An air cylinder carries part of the weight of a router's vertical slide, and this part ties its piston rod to the slide's back. From the slide's back face as datum, the rod's axis runs parallel to it at 40 mm and ends in an M16 x 1.5 thread 32 mm long below a shoulder; the slide is a 25 mm plate with two holes for M8 x 40 screws, 18 mm to either side of the rod and at one height, and fixed brackets pass 71 mm behind the face. The rod pulls upward with 1.0 kN all day, and with 1.7 kN if the air regulator fails; 60 are needed a year.

A plain block does this, sawn from aluminium 6061-T6 flat bar, faced, drilled and tapped. It is 60 mm wide, 40 mm high and 65 mm deep, which leaves 6 mm to the brackets and 17 mm of metal behind the rod's thread.

The rod screws straight into the block until its shoulder lands on top. The 40 mm height takes all 32 mm of thread, so no nut or clevis is needed.

The pull acts 40 mm off the slide and tries to tip the block about one edge, 20 mm from the screws. At 1.7 kN the screws share 1700 x 40 / 20 = 3.4 kN, or 1.7 kN each, which is little for an M8. They reach 15 mm into the aluminium, almost two diameters, and the threads are 18 mm deep so that they do not bottom.

The model, in build123d:

```python
"""Rod lug. z = 0 lies on the slide's back face; y points up, along the rod."""

from collections import namedtuple
from build123d import *

X, Y, Z = Vector(1, 0, 0), Vector(0, 1, 0), Vector(0, 0, 1)
CENTRE = [(0, 0)]


def row(pitch, count, x=0, y=0):
    """Points along the first axis, centred on (x, y)."""
    return [(x + pitch * (k - (count - 1) / 2), y) for k in range(count)]


PITCH = {3: 0.5, 4: 0.7, 5: 0.8, 6: 1, 8: 1.25, 10: 1.5, 12: 1.75, 24: 3}
TAP_DRILL = {3: 2.5, 4: 3.3, 5: 4.2, 6: 5, 8: 6.8, 10: 8.5, 12: 10.2, 24: 21}
Guide = namedtuple("Guide", "w h seat screw pitch block_w block_h block_l under holes thread")
GUIDE_25 = Guide(23, 22, 13, 6, 60, 48, 40, 84, 5.5, 35, 9)
GUIDE_30 = Guide(28, 26, 14, 8, 80, 60, 45, 97, 6, 40, 11)
COLUMN_Y = (2780, 3080)
ARM_Y = COLUMN_Y
RAIL_PAD_H = 45
Y_SCREW_Y = ARM_Y[0] - RAIL_PAD_H
SUPPORT_AXIS = 43
SUPPORT_SHIM = 2  # under the end bearing of the slide's ball screw, whose axis lies as far behind the slide as the rod's
SADDLE_BACK = Y_SCREW_Y - GUIDE_30.block_h
SADDLE_T = 30
SADDLE_FACE = SADDLE_BACK - SADDLE_T
Z_RISER = (40, 45)
Z_SCREW_Y = SADDLE_FACE - SUPPORT_SHIM - SUPPORT_AXIS
Z_PLATE_BACK = SADDLE_FACE - Z_RISER[1] - GUIDE_25.block_h
LUG = (60, 40, 65)
LUG_HOLES = row(36, 2)


def at(x=0, y=0, z=0, up=Z, along=None):
    """A frame at (x, y, z): its z points up, its x along."""
    along = along if along is not None else Y if abs(up.X) > 0.9 else X
    return Location(Plane((x, y, z), x_dir=along, z_dir=up))


def under(z=0):
    """The underside of a face, for points that are symmetric about x."""
    return at(0, 0, z, -Z)


def block(xs, ys, zs, mode=Mode.ADD):
    """A box between limits; a single number is a size about the origin."""
    spans = [span if isinstance(span, tuple) else (-span / 2, span / 2) for span in (xs, ys, zs)]
    with Locations(tuple(sum(span) / 2 for span in spans)):
        Box(*(abs(span[1] - span[0]) for span in spans), mode=mode)


def boss(d, z0, z1, points=CENTRE, face=Location(), mode=Mode.ADD):
    with Locations(*[face * Pos(u, v, (z0 + z1) / 2) for u, v in points]):
        Cylinder(d / 2, abs(z1 - z0), mode=mode)


def holes(face, points, d, depth):
    boss(d, -depth, 0, points, face, Mode.SUBTRACT)


def tapped(face, points, size, depth):
    """Blind threads; the tap drill runs on three pitches."""
    holes(face, points, size, depth)
    holes(face, points, TAP_DRILL[size], depth + 3 * PITCH[size])


with BuildPart() as part:
    block(LUG[0], LUG[1], (0, LUG[2]))
    tapped(under(), LUG_HOLES, 8, 18)
    holes(at(0, LUG[1] / 2, Z_SCREW_Y - Z_PLATE_BACK, Y), CENTRE, 16, LUG[1])  # M16 x 1.5

result = part.part
```
